- Gear that takes the drive from the motor's pinion to the second shaft of a small rover's gearbox, at a reduction of 2.5:1.
- Positions count along the second shaft, from its 8 mm shoulder.
- Pinion: 18 teeth, module 0.6, 20 degrees, hardened; axis 18.9 mm away; teeth from 0 to 6.2 mm.
- Shaft: 5.98 mm across from 0 to 10.55 mm, where a bearing follows. A flat 0.5 mm deep runs from 5 mm to the end.
- The case leaves a radius of 14.9 mm.
- Torque: 0.43 N m at the motor's peak, both ways, at up to 2,960 rpm.
- Closed, greased case. The gear must come off the shaft for service.
- 60 a year.

The ratio gives 18 x 2.5 = 45 teeth, and (18 + 45) x 0.3 = 18.9 mm fits the centres. The tips turn at a radius of 14.1 mm, 0.8 inside the case.

The teeth are 5 mm wide and lie wholly within the pinion's. The peak force is 0.43 N m/13.5 mm = 32 N, which bends a tooth with about 32/(5 x 0.6 x 0.4) = 27 MPa. 42CrMo4 carries that without hardening.

A hub of 13 mm runs on for another 5 mm, over the shaft's flat. It has one M3 thread for a set screw; the 3.5 mm wall gives seven turns, and the screw lets the wheel come off. The whole is 10 mm long, which leaves 0.55 mm before the bearing.

Bore and blank are turned in one chucking, so that the teeth, hobbed afterwards, run true to the 6 mm bore.

The part in build123d (millimetres):

```python
"""Spur wheel."""

import math
from build123d import *

MODULE = 0.6
WHEEL_Z = 45
WHEEL_W = 5
WHEEL_HUB = 5
X = Vector(1, 0, 0)
Z = Vector(0, 0, 1)
BASE = (Align.CENTER, Align.CENTER, Align.MIN)


def polar(r, degrees):
    return r * math.cos(math.radians(degrees)), r * math.sin(math.radians(degrees))


def outline(corners, plane=Plane.XY):
    """A sketch through corners (u, v), or (u, v, radius) where one is rounded."""
    with BuildSketch(plane) as sketch:
        Polygon(*[c[:2] for c in corners], align=None)
        for u, v, *radius in corners:
            if radius:
                fillet(sketch.vertices().sort_by_distance((u, v, 0))[0], radius[0])
    return sketch.sketch


def hole(at, along, d, depth):
    with Locations(Plane(at, z_dir=along)):
        Cylinder(d / 2, depth, align=BASE, mode=Mode.SUBTRACT)


def flank(module, teeth, backlash, root, tip):
    """One involute flank from root to tip, as (radius, angle from the middle of the tooth)."""
    pitch = module * teeth / 2
    base = pitch * math.cos(math.radians(20))
    involute = lambda r: math.sqrt(max(r * r - base * base, 0)) / base - math.acos(min(base / r, 1))
    half = (math.pi * module / 2 - backlash) / 2 / pitch + involute(pitch)
    start = max(base, pitch - root)
    radii = [pitch - root] * (base > pitch - root) + [start + (pitch + tip - start) * k / 3 for k in range(4)]
    return [(r, math.degrees(half - involute(r))) for r in radii]


def spur_teeth(teeth, z):
    side = flank(MODULE, teeth, 0.05, 1.25 * MODULE, MODULE)
    tooth = [(r, -a) for r, a in side] + side[::-1]  # each flank in three facets
    return outline([polar(r, a + 360 * k / teeth) for k in range(teeth) for r, a in tooth], Plane.XY.offset(z))


with BuildPart() as wheel:
    extrude(spur_teeth(WHEEL_Z, 0), WHEEL_W)
    Cylinder(6.5, WHEEL_W + WHEEL_HUB, align=BASE)
    hole((0, 0, 0), Z, 6, WHEEL_W + WHEEL_HUB)
    hole((0, 0, WHEEL_W + WHEEL_HUB / 2), X, 3, 7)

result = wheel.part
```
